Each of a rice machine's two stirrers has a plastic body with arms, and needs a stiff core to drive it. The stirrer drops into its drive from above and comes out daily for washing. Datum: x along the axis, to the right from midway between the stirrer's two bushes.

- Drive: a joint with its face at x −81 has a slot 7 deep and 6.2 wide, which flares toward both ends. The core must find the slot when a few degrees out.
- Torque: up to 9 N m.
- Left journal: runs in a 14.1 mm bush from x −80 to −72, sealed there by an 11.5 × 1.5 O-ring at x −76.3.
- The plastic body covers x −71.3 to 50 and must not turn or slide.
- Right end, at x 55: takes a removable journal with a 9.96 mm pilot, 5 long, then a left-hand M8 thread, 13 long.
- Salt and vinegar; 2,400 a year.

Ground 14 mm bar in 303 already has the journal's diameter, so only the ends, a groove and the flats are cut. 303 turns and taps easily and stands daily washing, though salt marks it sooner than 304.

The left end is milled to a tongue 6 mm thick and 7 long. Its edges are pointed, so the flared slot turns it into line as it drops. At 9 N m, two contact patches of 3.5 × 6.5 mm work at an arm of about 1.75 mm: 2,570 N on 23 mm², or 113 MPa on average, which the steel bears.

Two flats, 12 mm apart and 112 mm long, key the plastic. They stop short of the body's ends, so the full round on either side also holds it lengthwise. The O-ring groove is 2 mm wide and 11.6 mm across its floor. At the right, a 10 mm bore 6 deep centres the journal ahead of 14 mm of left-hand M8.

The part in CadQuery (millimetres):

```python
"""Stirrer core."""

import cadquery as cq

SIDES = (-1, 1)
TONGUE = 6
TONGUE_L = 7
TONGUE_FLAT = 7
CORE_D = 14
CORE_ENDS = (-87.5, 55)
CORE_FLATS = (-66, 46)
RING_X = 76.3
RING_GROOVE = (11.6, 2)
STOPPER_SHANK = 10
STOPPER_PILOT = 5
STOPPER_THREAD = 13
PITCH = {8: 1.25}


def along(x):
    """Workplane for (y, z) at x; it looks to the right."""
    return cq.Workplane("YZ", origin=(x, 0, 0))


TONGUE_OUTLINE = [(s * u, s * v) for s in SIDES for u, v in ((TONGUE / 2, -TONGUE_FLAT / 2), (TONGUE / 2, TONGUE_FLAT / 2), (0, CORE_D / 2 + 0.5))]

# Its axis is X. The tongue stands upright, and its pointed edges turn it into the joint's slot
start, end = CORE_ENDS
core = along(start).circle(CORE_D / 2).extrude(end - start).faces("<X or >X").edges().chamfer(0.5)
core = core.cut(along(start).circle(CORE_D).polyline(TONGUE_OUTLINE).close().extrude(TONGUE_L))
core = core.cut(along(-RING_X).circle(CORE_D).circle(RING_GROOVE[0] / 2).extrude(RING_GROOVE[1] / 2, both=True))

flat_l = CORE_FLATS[1] - CORE_FLATS[0]
for s in SIDES:  # these flats key the moulding
    flat = cq.Workplane("XY").box(flat_l, CORE_D / 2 + 1, 2 * CORE_D)
    core = core.cut(flat.translate((sum(CORE_FLATS) / 2, s * (3 * CORE_D / 2 - 1) / 2, 0)))

core = core.cut(along(end).circle(STOPPER_SHANK / 2).extrude(-STOPPER_PILOT - 1))

# Blind tapped hole
mouth, thread_d, thread_l = end - STOPPER_PILOT - 1, 8, STOPPER_THREAD + 1
core = core.cut(along(mouth).circle(thread_d / 2).extrude(-thread_l))
core = core.cut(along(mouth).circle((thread_d - PITCH[thread_d]) / 2).extrude(-thread_l - 3 * PITCH[thread_d]))

result = core
```
